We need the seal between the fill cap and the bottle's side port. The port's rim is a flat ring, 31 mm outside and 23 mm inside. With the cap closed, the cap's flat seat stands 1.6 mm above that rim. A central boss on the cap, 22 mm across at the seat, reaches down through the seal into the port. The cap's wall around the seat is 34.2 mm across inside. Further down, the cap's thread closes in to 31.4 mm.

The seal holds air at up to 3.1 bar, and 4.7 bar in the proof test. It is wetted by dilute detergent between 5 and 40 °C, and the cap is opened at every fill. It should stay in the cap when the cap is off. Quantity: 200,000 a year.

This is a flat face seal that is opened often, so it must recover each time. EPDM does that and stands detergent.

A 2 mm sheet in the 1.6 mm gap is squeezed 20%. Being flat and of stock thickness, the washer is simply die-cut.

The bore is 23 mm, the same as the port's, so the whole 4 mm width of the rim seals. It clears the cap's boss by 0.5 mm a side. The outside is 33 mm. That covers the rim with 1 mm to spare all round and leaves 0.6 mm to the cap's wall, where squeezed rubber can go. It is also 1.6 mm larger than the thread's crest, so the washer stays behind the thread when the cap comes off.

The part in OpenSCAD (millimetres):

```openscad
// Cap washer.

$fn = 96;

cap_washer = [33, 23, 2];

eps = 0.01;

// A flat ring, d across outside and inner across its bore.
module ring(d, inner, length) {
    difference() {
        cylinder(d = d, h = length);
        translate([0, 0, -eps])
            cylinder(d = inner, h = length + 2 * eps);
    }
}

ring(cap_washer[0], cap_washer[1], cap_washer[2]);
```
